The elbow of a robot arm hangs in a fork. A reducer carries and locates it on one side; this part supports it on the other, and the cables pass through its middle.

Take the fork's outer seat as datum, with depth counted inward. The seat is 101 mm across, with an 80 mm bore through an 8 mm wall and six M4 through threads on a 92 mm circle. The bore's mouth is chamfered for an O-ring. In the elbow, concentric with the reducer, are a lip seal for a 60 mm shaft at 10.5 to 16.5 mm depth and a ball bearing, 60 mm bore, at 17 to 27 mm.

The part stays still while the elbow swings through 225° at up to 375°/s. Allow 500 N across the bearing. A cable bundle of 8.3 mm and a flat arm, 16 × 3 mm, need to pass with room to move. Coolant splashes into the gap between fork and elbow. Quantity: 800 a year.

The reducer already locates the elbow, so a tight register here would fight it. I make the register 79.8 mm in the 80 mm bore: the bearing centres the part first, then six M4 screws clamp its 100 × 4 mm flange. The flange also presses the O-ring into the chamfer. The screws lie outside that ring, and their threads run through the wall into the wet gap, so they are set with thread lock, which seals them.

One 60 mm journal, running to 27 mm depth, serves both seal and bearing. The bore is 48 mm, which leaves a 6 mm wall. With 500 N at the bearing's middle, 16 mm from the register's step, bending is 8 N m and the stress under 1 MPa, so the cables get the room. A 2.5 mm chamfer at the outer mouth spares them a sharp edge.

It is turned from 7075-T6, with journal, register and seat in one chucking so that they run true. Bare aluminium would wear under the lip, so the part is hard anodised 0.03 mm thick and the journal polished to Ra 0.4. The bare journal is turned undersize to allow for the coat.

The model, in build123d:

```python
"""J3 pivot, the elbow's hollow support. z = 0 is the fork's outer seat, and depth runs toward -z."""

import math
from collections import namedtuple
from build123d import *

ELBOW_HALF = 56.5
Pivot = namedtuple("Pivot", "journal outer width seal hollow register flange thick circle count screw seat face play grip")  # play: off the register, so that the bearing centres the pivot before it is screwed tight; grip: interference of the outer ring
PIVOT_3 = Pivot(60, 78, 10, 6, 48, 80, 100, 4, 92, 6, 4, 67, ELBOW_HALF, 0.2, 0.04)
ANODISE = 0.03


def level(z, x=0, y=0):
    return Plane((x, y, z))


def circle(diameter, count, start=0):
    """The points of a bolt circle."""
    return [(diameter / 2 * math.cos(a), diameter / 2 * math.sin(a)) for a in (math.radians(start + 360 * k / count) for k in range(count))]


def corners(dx, dy):
    return [(dx, dy), (-dx, dy), (-dx, -dy), (dx, -dy)]


def outline(circles, grow=0.0):
    """The closed wire round a list of circles, grown outward."""
    circles = [(x, y, r + grow) for x, y, r in circles]
    if len(circles) == 1:
        return Wire.make_circle(circles[0][2], level(0, *circles[0][:2]))
    pairs = list(zip(circles, circles[1:] + circles[:1]))
    normals = [math.atan2(b[1] - a[1], b[0] - a[0]) - math.acos((a[2] - b[2]) / math.dist(a[:2], b[:2])) for a, b in pairs]
    edges = []
    for k, (a, b) in enumerate(pairs):
        sweep = (normals[k] - normals[k - 1]) % math.copysign(math.tau, a[2])
        arc = [(a[0] + a[2] * math.cos(t), a[1] + a[2] * math.sin(t)) for t in (normals[k - 1], normals[k - 1] + sweep / 2, normals[k])]
        edges += [Edge.make_three_point_arc(*arc), Edge.make_line(arc[2], (b[0] + b[2] * math.cos(normals[k]), b[1] + b[2] * math.sin(normals[k])))]
    return Wire(edges)


def curved_slot(radius, width, start, end):
    """A face along an arc, with round ends whose centres lie at two angles."""
    def point(angle, out, along=0):
        return Vector(radius + out * width / 2, along * width / 2).rotate(Axis.Z, angle)

    middle = (start + end) / 2
    points = [point(start, 1), point(middle, 1), point(end, 1), point(end, 0, 1), point(end, -1), point(middle, -1), point(start, -1), point(start, 0, -1), point(start, 1)]
    return Face(Wire([Edge.make_three_point_arc(*points[k:k + 3]) for k in range(0, 8, 2)]))


def prism(plane, circles, height, grow=0.0):
    return Solid.extrude(plane * Face(outline(circles, grow)), plane.z_dir * height)


def tapered(plane, circles, *stations):
    """An outline lofted through stations (height over the plane, growth)."""
    return Solid.make_loft([plane.offset(h) * outline(circles, grow) for h, grow in stations], ruled=True)


def slab(plane, points, height):
    return Solid.extrude(plane * Face(Wire.make_polygon(points)), plane.z_dir * height)


def spun(plane, profile, blend=0):
    """A profile (radius, height) revolved about the plane's normal, with its corners blended or sharp."""
    section = Face(Wire.make_polygon([(r, 0, h) for r, h in profile]))
    if blend:
        section = section.fillet_2d(blend, [corner for corner in section.vertices() if corner.X > 0])
    return plane * Solid.revolve(section, 360, Axis.Z)


def rod(plane, diameter, low, high, at=(0, 0)):
    return plane * Solid.make_cylinder(diameter / 2, high - low, level(low, *at))


def moved(plane, x=0, y=0, z=0, turn=0):
    """A plane shifted along its own axes, and turned about its normal."""
    return Plane(plane.location * Pos(x, y, z) * Rot(0, 0, turn))


Facing = namedtuple("Facing", "name plane length width ring", defaults=[0])  # ring: only a band so wide round the edge has metal
Rim = namedtuple("Rim", "name plane circles beyond", defaults=[3])  # a cover's seat, faced along its outline
Bore = namedtuple("Bore", "name plane diameter depth cored lead above", defaults=[0, 4])  # cored: its diameter before; lead: chamfer at its mouth
Spigot = namedtuple("Spigot", "name plane diameter depth outer")
BackFace = namedtuple("BackFace", "name plane diameter depth hole")  # cut from behind with a disc that enters by the hole
Recess = namedtuple("Recess", "name plane circles depth band")
Slot = namedtuple("Slot", "name plane length width depth")
Track = namedtuple("Track", "name plane diameter width depth sweep", defaults=[0])  # a ring groove, or so many degrees of one on each side of x
Break = namedtuple("Break", "name plane circles way", defaults=[1])  # a chamfer on the edge round an outline, or (way -1) on a pocket's mouth
Holes = namedtuple("Holes", "name plane points diameter depth kind sunk", defaults=["drilled", False])  # drilled, tapped, fine (pitch 1), reamed or spot (a flat floor); sunk: the mouth's edge is broken
PITCH = {3: 0.5, 4: 0.7, 5: 0.8, 6: 1, 8: 1.25}
CLEAR = {3: 3.4, 4: 4.5, 5: 5.5, 6: 6.6}
LEAD, DISC_WIDTH = 0.6, 5
EDGE_BREAK = 0.4  # on the cut edges of the castings that a hand meets


def thread_pitch(holes):
    return 1 if holes.kind == "fine" else PITCH[holes.diameter]


def removed(cut):
    """The solids that a feature takes away."""
    plane = cut.plane
    if isinstance(cut, Facing):
        return [slab(plane, corners(cut.length / 2, cut.width / 2), 8)]
    if isinstance(cut, Rim):
        return [prism(plane, cut.circles, 8, cut.beyond)]
    if isinstance(cut, Recess):
        return [prism(plane.offset(-cut.depth), cut.circles, cut.depth + 1)]
    if isinstance(cut, Slot):
        return [prism(plane.offset(-cut.depth), [(0, 0, cut.width / 2), (cut.length, 0, cut.width / 2)], cut.depth + 3)]
    if isinstance(cut, Break):
        low, high = -EDGE_BREAK - 1, 0.2 if cut.way > 0 else 1.5
        cone = tapered(plane, cut.circles, (low, cut.way), (high, -cut.way * (EDGE_BREAK + high)))
        return [prism(plane.offset(low), cut.circles, high - low, 1.2) - cone if cut.way > 0 else cone]
    r = cut.diameter / 2
    if isinstance(cut, Bore):
        mouth = [(r, -cut.lead), (r + cut.lead + 0.1, 0.1), (r, 0.1)] if cut.lead else []
        return [spun(plane, [(0, -cut.depth), (r, -cut.depth), *mouth, (r, cut.above), (0, cut.above)])]
    if isinstance(cut, Spigot):
        return [spun(plane, [(0, 0), (r - 1, 0), (r, -1), (r, -cut.depth), (cut.outer / 2, -cut.depth), (cut.outer / 2, 6), (0, 6)])]
    if isinstance(cut, Track) and cut.sweep:
        return [Solid.extrude(plane.offset(-cut.depth) * curved_slot(r, cut.width, -cut.sweep, cut.sweep), plane.z_dir * 2 * cut.depth)]
    if isinstance(cut, Track):
        return [spun(plane, [(r + u, v) for u, v in corners(cut.width / 2, cut.depth)])]
    if isinstance(cut, BackFace):
        return [rod(plane, cut.diameter, -cut.depth - DISC_WIDTH, -cut.depth)]
    mouth = [(r, -EDGE_BREAK), (r + EDGE_BREAK + 0.5, 0.5)] if cut.sunk else [(r, 0.5)]
    if cut.kind in ("tapped", "fine"):  # drilled two pitches past the thread
        core, floor = r - thread_pitch(cut) / 2, -cut.depth - 2 * thread_pitch(cut)
        profile = [(0, floor - 0.36 * core), (core, floor), (core, -cut.depth), (r, -cut.depth), *mouth, (0, 0.5)]
    elif cut.kind == "spot":
        profile = [(0, -cut.depth), (r, -cut.depth), (r, 12), (0, 12)]
    else:
        profile = [(0, -cut.depth - 0.36 * r), (r, -cut.depth), *mouth, (0, 0.5)]
    return [spun(moved(plane, *point), profile) for point in cut.points]


def machine(cuts):
    """Cuts features into the part that is being built."""
    for group in ([cut for cut in cuts if not isinstance(cut, Holes)], [cut for cut in cuts if isinstance(cut, Holes)]):
        if group:
            add([solid for cut in group for solid in removed(cut)], mode=Mode.SUBTRACT, clean=False)


Turned = namedtuple("Turned", "profile cuts")
FIT = 0.015  # off the journal's radius, so that it slides into the bearing


def bare_journal(p):
    """The radius of a pivot's journal before it is anodised: half of the coat grows outward."""
    return p.journal / 2 - FIT - ANODISE / 2


def pivot(p):
    bore, journal, register, flange = p.hollow / 2, bare_journal(p), (p.register - p.play) / 2, p.flange / 2
    tip, step = p.face - p.seal - 0.5 - p.width - p.seat, -6
    return Turned([(bore + 1, tip), (journal - 1, tip), (journal, tip + 1.5), (journal, step), (register - LEAD, step), (register, step + LEAD), (register, 0), (flange, 0),
                   (flange, p.thick - 0.5), (flange - 0.5, p.thick), (bore + 2.5, p.thick), (bore, p.thick - 2.5), (bore, tip + 1)],
                  [Holes("screw holes", level(p.thick), circle(p.circle, p.count), CLEAR[p.screw], p.thick + 1)])


piece = pivot(PIVOT_3)

with BuildPart() as part:
    with BuildSketch(Plane.XZ):
        Polygon(*piece.profile, align=None)
    revolve(axis=Axis.Z)
    machine(piece.cuts)

result = part.part
```
